- Sits between two ball bearings on a motor shaft and passes the clamping force from one inner ring to the other, so that none goes through the balls.
- The bearings are 8 × 16 × 5 mm. Their inner rings are 10.6 mm outside, their outer rings 11 mm inside.
- The housing keeps the outer rings 5.5 mm apart with a land of 14 mm bore.
- The shaft is 7.99 mm, with a tip chamfered to 7.2 mm. It is pushed through after both bearings are in, when nobody can reach the spacer.
- An M5 screw clamps the stack: allow 3 kN.
- It turns with the shaft, at up to 4,000 rpm.
- 800 a year.

The length is 5.5 mm, the same as the housing's land, so that the clamped inner rings stand as far apart as the outer ones. The ends are 10.4 mm across and touch only the inner rings. With a bore of 8.2 mm the end face is 32 mm², and 3 kN presses it with 93 MPa. Aluminium 6061-T6 takes that, and turns quickly from bar.

A plain tube would drop to one side inside the land and block the shaft. A collar of 13.4 mm, 2.5 mm wide at mid-length, prevents it: the spacer can lie only 0.3 mm off centre, and the shaft's chamfered tip still finds the bore and lifts it into line.

Once on the shaft it can sit about 0.1 mm off, so the turning collar keeps 0.2 mm from the land. The collar is the same on both sides, so the spacer goes in either way round.

The part in CadQuery (millimetres):

```python
"""Bearing spacer."""

import cadquery as cq

LEAD_IN = 0.4
BEARING = (8, 16, 5)  # 688
BEARING_LOW, BEARING_HIGH = 0.5, 11
RING_SHOULDER, SPACER_BORE, SPACER_COLLAR = 10.4, 8.2, (13.4, 2.5)  # what bears on the inner rings, and the spacer between them


def spin(profile):
    """Revolves a profile of (diameter, z) about z."""
    return (
        cq.Workplane("XZ")
        .polyline([(d / 2, z) for d, z in profile])
        .close()
        .revolve(360, (0, 0), (0, 1))
    )


LAND_AT = BEARING_LOW + BEARING[2]
LAND_L = BEARING_HIGH - LAND_AT


def make_bearing_spacer():
    """It is as long as the base's land, and takes the shaft screw's force from one inner ring to the other, past the balls. Its collar keeps it in line until the shaft is in."""
    (collar, wide), c = SPACER_COLLAR, LEAD_IN
    low, high = (LAND_L - wide) / 2, (LAND_L + wide) / 2
    return spin([
        (SPACER_BORE, 0),
        (RING_SHOULDER, 0),
        (RING_SHOULDER, low),
        (collar - 2 * c, low),
        (collar, low + c),
        (collar, high - c),
        (collar - 2 * c, high),
        (RING_SHOULDER, high),
        (RING_SHOULDER, LAND_L),
        (SPACER_BORE, LAND_L),
    ])


result = make_bearing_spacer()
```
